A small drone is switched off by pressing its roof. This piece carries the press to a switch inside. Heights are from the top of the switch's plunger at rest.

- Plunger: 2.5 mm across, 2 mm proud of the switch, 0.25 mm travel, 1.8 N.
- Roof: its outer face is about 8 mm up, with a hole of 5.7 mm on the plunger's axis. The key ends flush with it.
- Under the roof: a slot 8.4 × 1.8 mm round the hole, open downward, its ceiling 6.5 mm up.
- The switch's board floats on rubber, so the key needs 0.2 mm of play all round.
- A sunk bar 0.45 mm wide in the roof continues onto the key and must stay in line.
- It is fitted to the switch first; the roof then comes down over it and must keep it from falling out.
- 60,000 a year.

The key rides on the plunger alone, since the board under it moves against the roof. Its stem reaches 1.2 mm down the plunger, and the 2.46 mm bore grips it by 0.04 mm. That leaves 0.8 mm above the switch's body, well over the 0.25 mm travel. A step in the bore rests on the plunger's top and takes the push, and a small chamfer leads the plunger in.

The cap is 5.3 mm across, which gives about 0.2 mm all round in the hole. Its top follows the curve of the roof, and carries its piece of the bar, 0.15 mm deep.

Two lugs, 7.4 mm over their ends and 1.2 mm wide, lie in the slot. They keep the bar in line, and stop 0.2 mm under the ceiling, so the key can't leave through the roof. They are alike, though, and would also let the key in half a turn round, with its bar on the wrong side and one edge about 0.6 mm proud of the sloping roof. So it must be pressed on with the bar running out toward the drone's nose, and looked at before the roof comes down.

It is injection moulded in ABS. The parting line runs at the top of the lugs, out of sight, with the gate on the end of one.

CAD program (CadQuery, mm):

```python
"""Power key. Its hollow stem is pressed on the switch's plunger before the roof comes down over it; two lugs keep its symbol straight.

Heights here are from the ground under the drone: the top of the plunger at rest is at z = 40.4, and its axis at x = 0, y = -0.7. The nose is toward -y.
"""

import math
import cadquery as cq

DRAFT = 0.75
SLOPE = math.tan(math.radians(DRAFT))
SEAM = 32
HEIGHT = 50
HULL = [
    (-47.2, 0.06, 11.2, 11, 42, 0.8, 10.4, 43.5, 0.1),
    (-46.3, 0.04, 11.9, 11.7, 43.3, 0.8, 10.5, 45.8, 0.2),
    (-44.4, 0.02, 12.9, 12.6, 44.2, 0.8, 10.6, 47.6, 0.3),
    (-41, 0.01, 13.2, 12.9, 45.2, 0.8, 10.7, 48.6, 0.4),
    (-31, 0, 12.8, 12.55, 45.4, 0.8, 10.7, 49.3, 0.5),
    (-25, 0, 12.85, 12.55, 45.2, 0.8, 10.6, 49.3, 0.5),
    (-19, 0, 13, 12.6, 41.5, 2.6, 10.45, 49.1, 0.6),
    (-10, 0, 13.4, 12.9, 39, 3.5, 10.1, 48.5, 0.7),
    (0, 0, 13.6, 13.1, 37, 3.5, 9.9, 47.4, 0.9),
    (11, 0, 13.4, 12.9, 36.5, 3.5, 9.7, 45.8, 1),
    (22, 0, 12.9, 12.4, 36.5, 3, 9.4, 43.8, 1),
    (33, 0, 12.7, 12.1, 36, 2.5, 9, 41.3, 1),
    (41, -0.03, 11.9, 11.2, 35, 2, 8.5, 39.1, 0.9),
    (44.6, -0.04, 10.6, 10.1, 34.8, 1.5, 8, 37.9, 0.8),
    (46.6, -0.05, 8.4, 8.1, 34.6, 1.2, 7, 37.1, 0.6),
]
KEY_Y, KEY_D, KEY_LINE, KEY_RELIEF = -0.7, 5.8, 0.45, 0.15
KEY_CAP_D = 5.3
KEY_RIB = 1.2
KEY_LUGS = (3.7, 46.7)
KEY_GUIDE = 44.2
KEY_STEM_D, KEY_GRIP = 4.6, 1.2
PRESS = 0.02
FLIGHT_Z = 34.4
FLIGHT_T = 1
SWITCH, PLUNGER = (4.5, 4.5, 5), (2.5, 2)


def peg(d, z0, z1, x=0, y=0):
    """A drafted round: d across at z0, narrowing toward z1."""
    height = abs(z1 - z0)
    return cq.Workplane(obj=cq.Solid.makeCone(d / 2, d / 2 - SLOPE * height, height, cq.Vector(x, y, z0), cq.Vector(0, 0, z1 - z0)))


def even(rows, count):
    """Rows at even steps, on curves that pass through the given ones without overshoot."""
    steps = [math.hypot(b[0] - a[0], 1.5 * max(abs(v - u) for u, v in zip(a[1:], b[1:]))) for a, b in zip(rows, rows[1:])]
    rates = [[(v - u) / h for u, v in zip(a, b)] for a, b, h in zip(rows, rows[1:], steps)]
    slopes = [rates[0], *([2 * p * q / (p + q) if p * q > 0 else 0 for p, q in zip(a, b)] for a, b in zip(rates, rates[1:])), rates[-1]]
    out = []
    for i in range(count):
        s, k = i * sum(steps) / (count - 1), 0
        while k < len(steps) - 1 and s > steps[k]:
            s, k = s - steps[k], k + 1
        t, h = s / steps[k], steps[k]
        out.append([(1 + 2 * t) * (1 - t) ** 2 * a + t * (1 - t) ** 2 * h * p + t * t * (3 - 2 * t) * b + t * t * (t - 1) * h * q
                    for a, b, p, q in zip(rows[k], rows[k + 1], slopes[k], slopes[k + 1])])
    return out


def hull_section(row):
    """Flank, shoulder, bevel, roof edge and cambered roof."""
    y, lean, foot, shoulder_x, shoulder_z, soft, roof_x, roof_z, camber = row
    line, bezier = cq.Edge.makeLine, cq.Edge.makeBezier
    toward = lambda p, q, length: p + (q - p).normalized() * min(length, 0.45 * (q - p).Length)
    flanks, corners = [], []
    for side in (1, -1):
        place = lambda x, z: cq.Vector(side * x, y + lean * (z - SEAM), z)
        a, b = place(foot, SEAM - 1), place(shoulder_x, shoulder_z)
        c, ridge = place(roof_x, roof_z), place(0, roof_z + 2 * camber)
        b0, b1, c0, c1 = toward(b, a, soft), toward(b, c, soft), toward(c, b, 0.5), toward(c, ridge, 0.5)
        flanks.append([line(a, b0), bezier([b0, b, b1]), line(b1, c0), bezier([c0, c, c1])])
        corners.append((a, c1))
    return cq.Wire.assembleEdges([*flanks[0], bezier([corners[0][1], ridge, corners[1][1]]), *flanks[1][::-1], line(corners[1][0], corners[0][0])])


def key_mark(hull):
    """The bar of the power symbol, sunk in the roof across the key's edge."""
    return (
        cq.Workplane("XY", origin=(0, KEY_Y - KEY_D / 4, KEY_GUIDE))
        .rect(KEY_LINE, 0.7 * KEY_D)
        .extrude(8)
        .cut(hull.translate((0, 0, -KEY_RELIEF)))
    )


hull = cq.Workplane(obj=cq.Solid.makeLoft([hull_section(row) for row in even(HULL, 34)]))
(reach, lug_top), mark, under = KEY_LUGS, key_mark(hull), KEY_LUGS[1] - 0.2
seat, grip = FLIGHT_Z + FLIGHT_T + SWITCH[2], PLUNGER[0] / 2 - PRESS
foot = seat - KEY_GRIP

lugs = (
    cq.Workplane(cq.Plane(origin=(0, KEY_Y, lug_top), xDir=(1, 0, 0), normal=(0, 0, -1)))
    .rect(2 * reach, KEY_RIB)
    .extrude(lug_top - KEY_GUIDE, taper=DRAFT)
)
bore = (
    cq.Workplane("XZ", origin=(0, KEY_Y, 0))
    .polyline([(0, foot), (grip + 0.25, foot), (grip, foot + 0.25), (grip, seat), (grip - 0.2, seat), (grip - 0.28, under), (0, under)])
    .close()
    .revolve(360, (0, 0), (0, 1))
)

result = (
    peg(KEY_CAP_D, under, HEIGHT, 0, KEY_Y)
    .intersect(hull)
    .cut(mark)
    .union(lugs)
    .union(peg(KEY_STEM_D, under + 0.1, foot, 0, KEY_Y))
    .cut(bore)
)
```
